A laboratory analyzer needs a partition between its wet front and its electrics. The partition also braces two uprights against 800 N sideways, when an arm above hits its end stop. 150 are needed a year.

Positions are x (right) and z (up) from the bench under the machine's left front corner.

- Uprights: earthed zinc-plated steel, 8 mm thick, centred on x 124 and 731, with M4 threads at z 60, 185 and 296. Nothing may stand out past their outer faces.
- Front cover: M4 threads at x 480 and 680, z 200 and 305.
- Cuvette tower: M4 threads at x 213, z 195 and 245.
- Power supply, 0.76 kg, 230 V: M4 threads at x 520 and 670, z 83 and 133.
- Circuit boards, held 6 mm off the surface by M3 screws: x 260 and 450 at z 75, 175, 205 and 305; x 155 and 225 at z 72 and 118.
- Cables pass below z 44.5. A shelf lies above z 327, and its screw heads hang down to z 322.

The job is a flat barrier with many holes, so I laser it from 2 mm steel DC01 and powder coat it. Steel also keeps a fault in the mains supply away from the front cover, but only if it is earthed, and powder all over would insulate it from the uprights. So I have the back masked before coating where it meets them, in a strip 8 mm wide at each end, and the fitted sheet must measure under 0.1 ohm to the mains earth. No bends are needed, because the uprights hold both ends.

The sheet is 614 mm wide, 0.5 mm short of the uprights' outer faces at each end, and runs from z 45 to 321. That leaves the cable lane open below and 6 mm under the shelf, or 1 mm under its screw heads.

Flush, at 615 mm, would be too wide. Powder adds about 0.1 mm to each edge and the screws' play lets the sheet shift 0.25 mm, so it could stand out 0.35 mm past an upright. At 614 mm it stays at least 0.15 mm inside.

Screws for the uprights, cover, tower and supply pass 4.5 mm holes. The twelve board positions are 4.2 mm holes for self-clinching M3 standoffs, so nobody has to hold a nut behind the sheet.

The uprights are only 8 mm thick, so their screws sit 3.5 mm from the sheet's edge and leave 1.25 mm of steel outside each hole. If the uprights pivot at their feet, z 20, and share the 800 N at the shelf, their top and bottom screws see about 400 × 307 / 236 = 520 N each. To tear out, a screw must shear that strip in two places, at 520 / (2 × 1.25 × 2) = 104 MPa, still below the 160 MPa or so at which DC01 shears off.

The model, in FreeCAD:

```python
"""Bulkhead."""

import FreeCAD as App
import Part
from FreeCAD import Vector

CLEAR = {2.5: 2.9, 3: 3.4, 4: 4.5, 5: 5.5}  # clearance holes by thread


def grid(us, vs):
    return [(u, v) for u in us for v in vs]


def mid(pair):
    return (pair[0] + pair[1]) / 2


def span(pair):
    return pair[1] - pair[0]


def about(middle, width):
    return middle - width / 2, middle + width / 2


SKIN = 4
BAY_Y = 312
BOSS_H, WALL_BOSSES, TOWER_TIES = 12, grid((480, 680), (200, 305)), [(213, 195), (213, 245)]  # x, z
HOUSING_Y = (340, 450)
UPRIGHTS_X, UPRIGHT_T, UPRIGHT_Y = (124, 731), 8, (330, HOUSING_Y[1] - SKIN)
FRAME_X = (UPRIGHTS_X[0] - UPRIGHT_T / 2, UPRIGHTS_X[1] + UPRIGHT_T / 2)
BULKHEAD_Y, BULKHEAD_Z, BULKHEAD_BOLTS_Z = (BAY_Y + SKIN + BOSS_H, UPRIGHT_Y[0]), (45, 321), (60, 185, 296)
SUPPLY_AT, SUPPLY_HOLES = (595, 108), grid((-75, 75), (-25, 25))
MOTOR_BOARD_AT, MOTOR_BOARD = (355, 255), (200, 110)
CONTROL_BOARD_AT, CONTROL_BOARD = (355, 125), (200, 110)
OPTICS_BOARD_AT, OPTICS_BOARD = (190, 95), (80, 56)


def shifted(points, by):
    return [(u + by[0], v + by[1]) for u, v in points]


def circles(points, d):
    """Drills along y through the bulkhead, at x, z."""
    return [Part.makeCylinder(d / 2, span(BULKHEAD_Y) + 2, Vector(x, BULKHEAD_Y[0] - 1, z), Vector(0, 1, 0)) for x, z in points]


def board_holes(size, at=(0, 0)):
    return grid(about(at[0], size[0] - 10), about(at[1], size[1] - 10))


BULKHEAD_BOLTS = grid(UPRIGHTS_X, BULKHEAD_BOLTS_Z)
BOARD_POSTS = board_holes(MOTOR_BOARD, MOTOR_BOARD_AT) + board_holes(CONTROL_BOARD, CONTROL_BOARD_AT) + board_holes(OPTICS_BOARD, OPTICS_BOARD_AT)

width = span(FRAME_X) - 2 * 0.5  # with powder and play it stays within the uprights
plate = Part.makeBox(width, span(BULKHEAD_Y), span(BULKHEAD_Z), Vector(FRAME_X[0] + 0.5, BULKHEAD_Y[0], BULKHEAD_Z[0]))
corners = [e for e in plate.Edges if abs(e.CenterOfMass.y - mid(BULKHEAD_Y)) < 0.01]
plate = plate.makeFillet(3, corners)

holes = circles(BULKHEAD_BOLTS + WALL_BOSSES + TOWER_TIES + shifted(SUPPLY_HOLES, SUPPLY_AT), CLEAR[4])
holes += circles(BOARD_POSTS, 4.2)  # self-clinching standoffs M3
plate = plate.cut(Part.makeCompound(holes))  # powder coated, but bare at the back where it meets the earthed uprights

result = plate
Part.show(result)
```
